- Body of an RJ45 keystone jack, 2,000,000 a year. Datum: x centre, y back from port face, z up from nose underside (mm).
- Panel: opening 14.7 x 16.4, latch edges 19.3 apart, 1.5 thick, front face at y 8.4. Finger release, 20 N at most.
- Plug (IEC 60603-7): 11.68 x 6.6, floor z 5.15, stop y 8.5; latch slots 6.3 and 4.06 wide, catches at y 2.4, pull 50 N.
- Board: z 1.8 to 3.0; 11.6 wide from y 1.4, 18 wide from 11.5 to 27.7. Tails reach z 1.3 within x ±4 and at x ±6.1.
- Contact holder: 12.1 wide, y 2.7 to 11.4, top z 5.15; comb 9.8 wide from y 8.7, top z 8.3.
- Terminal blocks: from y 11.6; end mortises x ±3.1 to ±4.9, z 8.3 to 10, 1.1 deep.
- Rear cap at y 27.7: rail 8.3 wide, 6 long, from z 0.65; tongue top z -0.55, eye 3.4 wide, edge y 20.95.
- Width 18.7 at most; V-0.

The latch sets the material. Its hook needs about 1.3 mm of travel, so I want a tough V-0 resin, PC-ABS, injection moulded. The arm is 1 mm thick and 12.6 mm wide and hangs from a rounded heel that shares the bending. At its 1.55 mm stop on the keel it strains by about 1.6% and takes about 8 N at the hook. A finger halfway along the arm needs more, about 18 N to free it, so the release has to be tested.

The hook catches by 1.0 mm and the fixed wedge opposite by 1.3 mm, both 1.6 mm in front of the flange. The port is cored from the front. Everything the insert needs opens to the rear: the pocket for the holder, the slot that keeps the board's tongue under the sill, and channels for the solder tails. The lip left at y 2.4 is the plug's catch; 25 N on each side shears it at about 9 MPa.

Behind the flange a flat tray carries the board. Two tenons enter the blocks, and a 0.65 mm barb underneath takes the cap's eye. Most long faces have 0.5° of draft.

The part in build123d (millimetres):

```python
"""Housing."""

from math import radians, tan
from build123d import *

WIDTH, PLAY, EDGE_R, DRAFT = 18.2, 0.1, 0.3, 0.5
SLOPE = tan(radians(DRAFT))
NOSE_W, NOSE_H, NOSE_L, NOSE_ROUND, CATCH_Y = 14.5, 16, 10, 0.5, 8.4
WEDGE_W, WEDGE_L, WEDGE_H, WEDGE_LAND = 8.8, 1.3, 1.4, 0.2
FLANGE_BACK, FLANGE_TOP, POST_Y, POST_FOOT, POST_HEAD = 11.4, 16.1, 10.4, 1.2, 14.6
PORT_W, PORT_H, PORT_FLOOR, LEAD_IN = 12, 6.9, 5.15, 0.4
PORT_TOP = PORT_FLOOR + PORT_H
KEY_W, KEY_TOP, NOTCH_W, NOTCH_TOP, LIP = 6.3, 13.8, 4.06, 15, 2.4
PLUG_STOP, KEY_ROOM_Z = 8.5, 9.5  # stop for the plug's body, room for its nose
POCKET_W, POCKET_TOP, FACE_WALL = 12.5, 5.35, 1.2  # takes holder and board
CORING, CORING_X, CORING_Z = 2, 5.2, 13  # keeps the nose's walls even
TRAY_END, TRAY_UNDER, TRAY_TOP = 27.7, -0.5, 1.8
CHANNEL_W, SIDE_CHANNEL_W, CHANNEL_Z, RAIL_SEAT = 8.6, 1.8, 0.8, 0.6  # for the solder tails and the cap's rail
KEEL_Z, KEEL_RISE = -1.1, 3.5  # deepens the tray's root; under the nose it rises, and its front edge stops the latch
BARB_Y, BARB_W, BARB_L, BARB_H, BARB_LAND = 21.1, 3, 2.2, 0.65, 0.5  # keeps the cap
ARM_W, ARM_T, ARM_TOP, ARM_TIP, HEEL_Y, HEEL_R = 12.6, 1, -2.4, 5.5, 18.6, 1.55
HOOK_Z, HOOK_LAND, TIP_T, ROOT_R = -4.4, 0.3, 0.1, 0.4
HOOK_Y = CATCH_Y - HOOK_LAND
SOLE_UNDER = -2.6
RAIL_L = 6
BLOCK_W = 6
MORTISE_L = 1.1
MORTISE_Z = 5.3
MORTISE_TOP = 7
TENON_W = 1.2
BLOCK_X = (WIDTH - BLOCK_W) / 2
CABLE_ROOM = WIDTH - 2 * BLOCK_W
BOARD_T = 1.2
BOARD_TOP = TRAY_TOP + BOARD_T
COMB_W = 9.8
COMB_H = 5.3
STANDING = (Align.CENTER, Align.MIN)


def bar(width, z0, z1, y0, y1, x=0, radius=0, taper=DRAFT):
    """A drafted bar along y: full size at y0, narrowing toward y1."""
    with BuildPart() as part:
        with BuildSketch(Plane((x, y0, (z0 + z1) / 2), x_dir=(1, 0, 0), z_dir=(0, y1 - y0, 0))) as section:
            Rectangle(width, z1 - z0)
            if radius:
                fillet(section.vertices(), radius)
        extrude(amount=abs(y1 - y0), taper=taper)
    return part.part


def bed(y):
    """Height of the drafted face that carries the board."""
    return TRAY_TOP - (y - FACE_WALL) * SLOPE


def rear_cores():
    """The rooms that open to the rear"""
    return [bar(POCKET_W, bed(FLANGE_BACK), POCKET_TOP, FLANGE_BACK, LIP),  # holder
            bar(POCKET_W, bed(FLANGE_BACK), BOARD_TOP + 2 * PLAY, FLANGE_BACK, FACE_WALL),  # the board's tongue, held under the sill
            bar(2 * BLOCK_X, bed(TRAY_END), BOARD_TOP, TRAY_END, FLANGE_BACK),  # its way in
            bar(CHANNEL_W, CHANNEL_Z, BOARD_TOP, TRAY_END, FACE_WALL, radius=EDGE_R),  # solder tails
            *[bar(SIDE_CHANNEL_W, CHANNEL_Z, BOARD_TOP, TRAY_END, FLANGE_BACK, x, EDGE_R) for x in (-BLOCK_X, BLOCK_X)],
            bar(CHANNEL_W, RAIL_SEAT, BOARD_TOP, TRAY_END, TRAY_END - RAIL_L - 3 * PLAY, radius=EDGE_R),  # the cap's rail
            bar(COMB_W + 3 * PLAY, BOARD_TOP, BOARD_TOP + COMB_H + 1.5 * PLAY, FLANGE_BACK, PLUG_STOP, radius=EDGE_R),  # comb
            bar(KEY_W + 2 * PLAY, KEY_ROOM_Z, NOTCH_TOP + PLAY, FLANGE_BACK, LIP, radius=EDGE_R),  # the plug's latch
            *[bar(CORING, CORING_Z, CORING_Z + CORING, FLANGE_BACK, FACE_WALL, x, EDGE_R) for x in (-CORING_X, CORING_X)]]


def latch_gap():
    """The room between keel and latch arm, which opens to the front."""
    root = HEEL_Y - ARM_T
    knee = KEEL_Z + (root - FLANGE_BACK) * SLOPE
    with BuildPart() as gap:
        with BuildSketch(Plane.YZ) as side:
            Polygon((0, ARM_TOP - CATCH_Y * SLOPE), (root, ARM_TOP + (root - CATCH_Y) * SLOPE),
                    (root, KEEL_Z), (FLANGE_BACK, knee), (0, knee + FLANGE_BACK * tan(radians(KEEL_RISE))), align=None)
            fillet(side.vertices().group_by(Axis.X)[-1], HEEL_R - ARM_T)
        extrude(amount=ARM_W / 2, both=True)
    return gap.part


def tenons(y, way):
    """On the flange: they enter the mortises in the blocks' ends and hold the blocks down"""
    return [bar(TENON_W, BOARD_TOP + MORTISE_Z + 2 * PLAY, BOARD_TOP + MORTISE_TOP - 2 * PLAY, y, y + way * MORTISE_L,
                side * ((CABLE_ROOM + TENON_W) / 2 + 2 * PLAY)) for side in (-1, 1)]


with BuildPart() as housing:
    # Nose
    add(bar(NOSE_W, 0, NOSE_H, NOSE_L, 0))
    fillet(housing.edges().filter_by(lambda edge: edge.center().Y < NOSE_L - PLAY), NOSE_ROUND)
    with BuildSketch(Plane.XZ.offset(-NOSE_L)):
        Rectangle(NOSE_W, NOSE_H, align=STANDING)
    extrude(amount=NOSE_L - POST_Y)
    # Flange: two posts, set back between a bar at the top and one at the foot
    with BuildSketch(Plane.YZ):
        Polygon((NOSE_L, TRAY_UNDER), (FLANGE_BACK, TRAY_UNDER), (FLANGE_BACK, FLANGE_TOP), (NOSE_L, FLANGE_TOP),
                (NOSE_L, POST_HEAD), (POST_Y, POST_HEAD), (POST_Y, POST_FOOT), (NOSE_L, POST_FOOT), align=None)
    extrude(amount=WIDTH / 2, both=True)
    # Fixed wedge, and the pad behind it on which the panel's edge lies
    with BuildSketch(Plane.YZ):
        Polygon((CATCH_Y - WEDGE_L, NOSE_H - PLAY), (NOSE_L, NOSE_H - PLAY), (NOSE_L, FLANGE_TOP), (CATCH_Y, FLANGE_TOP),
                (CATCH_Y, NOSE_H + WEDGE_H), (CATCH_Y - WEDGE_LAND, NOSE_H + WEDGE_H), align=None)
    extrude(amount=WEDGE_W / 2, both=True)
    # Tray, flat underneath
    add(bar(WIDTH, SOLE_UNDER, TRAY_TOP, FLANGE_BACK, TRAY_END))
    split(bisect_by=Plane.XY.offset(TRAY_UNDER))
    # Barb for the cap
    with BuildSketch(Plane.YZ):
        crest = TRAY_UNDER - BARB_H
        Polygon((BARB_Y, TRAY_UNDER), (BARB_Y, crest), (BARB_Y + BARB_LAND, crest), (BARB_Y + BARB_L, TRAY_UNDER), align=None)
    extrude(amount=BARB_W / 2, both=True)
    # Keel, and under it the latch arm with its hook, rounded into the tray
    with BuildSketch(Plane.YZ) as side:
        under = ARM_TOP - ARM_T
        Polygon((HOOK_Y, PLAY), (HOOK_Y, ARM_TOP + PLAY), (ARM_TIP, ARM_TOP + PLAY), (ARM_TIP, ARM_TOP - TIP_T), (HOOK_Y, HOOK_Z),
                (CATCH_Y, HOOK_Z), (CATCH_Y, under), (HEEL_Y, under), (HEEL_Y, PLAY), align=None)
        fillet(side.vertices().group_by(Axis.X)[-1].sort_by(Axis.Y)[0], HEEL_R)
        with Locations((HEEL_Y, TRAY_UNDER - ROOT_R)):
            Rectangle(ROOT_R, ROOT_R, align=Align.MIN)
            with Locations((ROOT_R, 0)):
                Circle(ROOT_R, mode=Mode.SUBTRACT)
    extrude(amount=ARM_W / 2, both=True)
    add(latch_gap(), mode=Mode.SUBTRACT)
    # Port with its two latch slots and a rounded lead-in; the lip over it is the plug's catch
    add(bar(PORT_W, PORT_FLOOR, PORT_TOP, 0, PLUG_STOP), mode=Mode.SUBTRACT)
    for width, top in ((KEY_W, KEY_TOP), (NOTCH_W, NOTCH_TOP)):
        add(bar(width, KEY_ROOM_Z, top, 0, LIP), mode=Mode.SUBTRACT)
    fillet(housing.faces().sort_by(Axis.Y)[0].inner_wires()[0].edges(), LEAD_IN)
    add(rear_cores(), mode=Mode.SUBTRACT)
    add(tenons(FLANGE_BACK, 1))

result = housing.part
```
